- Job: lead a robot's wiring harness down through the hollow, fast-turning input shaft of its waist reducer, so that the wires never touch the shaft.
- Datum: the reducer housing's flat top face, on the shaft's axis. The face has a 54.2 mm hole, is 115 mm across, and has three M3 threads, 7 mm deep, on a 70 mm circle.
- The shaft, a spacer and a pulley turn below it, from 1 mm to 92 mm under the face. Their smallest bore is 36 mm. They turn at up to 3,900 rpm against it.
- The harness is a greased, braided bundle about 16 mm thick. Below the shaft it lies in a loop that winds and unwinds as the waist turns 170° each way, and it bends away at both ends.
- Inside a sealed base, with grease about.
- 1,500 a year.

The tube has to fill the space between a 16 mm bundle and a 36 mm bore that spins. Outside it is 34 mm at the top, which leaves 1 mm all round. It is 94 mm long, so it ends 2 mm below the last turning part and the bundle can't catch there.

I injection mould it in acetal, which slides well against the braid and needs no machining. Bore and outside both taper by 0.6°, so the core draws out of the top and the wall stays 2 mm. The bore goes from 30 to 28 mm.

The bundle bends at both ends, so the top mouth flares out over a 6 mm radius and the lower inner edge is rounded with 1.5 mm. An 80 mm flange, 3 mm thick, bridges the housing's 54.2 mm hole and takes three screws in 3.4 mm holes. A 1.2 mm fillet joins tube and flange, small enough to clear the shaft's end.

The part in CadQuery (millimetres):

```python
"""J1 guide tube."""

import math
import cadquery as cq

CLEARANCE = {3: 3.4, 4: 4.5, 5: 5.5, 6: 6.6, 8: 9}
J1_GUIDE_BORE, J1_GUIDE_OD, J1_GUIDE_WIDTH = 30, 34, 94
J1_GUIDE_FLANGE, GUIDE_LIP, GUIDE_ROOT = (80, 3), 1.5, 1.2


def figure(*points):
    """A polygon; a third number on a corner is its radius."""
    outline = cq.Sketch().polygon([point[:2] for point in (*points, points[0])])
    for u, v, *radius in points:
        if radius:
            corner = cq.selectors.NearestToPointSelector((u, v, 0))
            outline = outline.vertices(corner).fillet(radius[0]).reset()
    return outline


def spin(*profile):
    """A profile of (radius, height) revolved about the Z axis."""
    return cq.Workplane("XZ").placeSketch(figure(*profile)).revolve(360, (0, 0, 0), (0, 1, 0))


J1_GUIDE_SCREWS = cq.Workplane("XY").polarArray((J1_GUIDE_FLANGE[0] - 10) / 2, 0, 360, 3)
GUIDE_DRAFT = 0.6


def j1_guide_bore():
    """Rounded at both ends."""
    r, (_, flange), tip = J1_GUIDE_BORE / 2, J1_GUIDE_FLANGE, -J1_GUIDE_WIDTH
    narrow = r + tip * math.tan(math.radians(GUIDE_DRAFT))
    return spin(
        (0, tip - 1),
        (r + 2, tip - 1),
        (r + 2, tip),
        (narrow, tip, GUIDE_LIP),
        (r, 0, 2 * flange),
        (r + 0.7 * flange, flange),
        (0, flange),
    )


flange_d, flange_t = J1_GUIDE_FLANGE
tip_r = J1_GUIDE_OD / 2 - J1_GUIDE_WIDTH * math.tan(math.radians(GUIDE_DRAFT))

guide = (
    spin(
        (0, -J1_GUIDE_WIDTH),
        (tip_r, -J1_GUIDE_WIDTH),
        (J1_GUIDE_OD / 2, 0, GUIDE_ROOT),
        (flange_d / 2, 0),
        (flange_d / 2, flange_t),
        (0, flange_t),
    )
    .cut(j1_guide_bore())
    .cut(J1_GUIDE_SCREWS.circle(CLEARANCE[3] / 2).extrude(flange_t))
)

result = guide
```
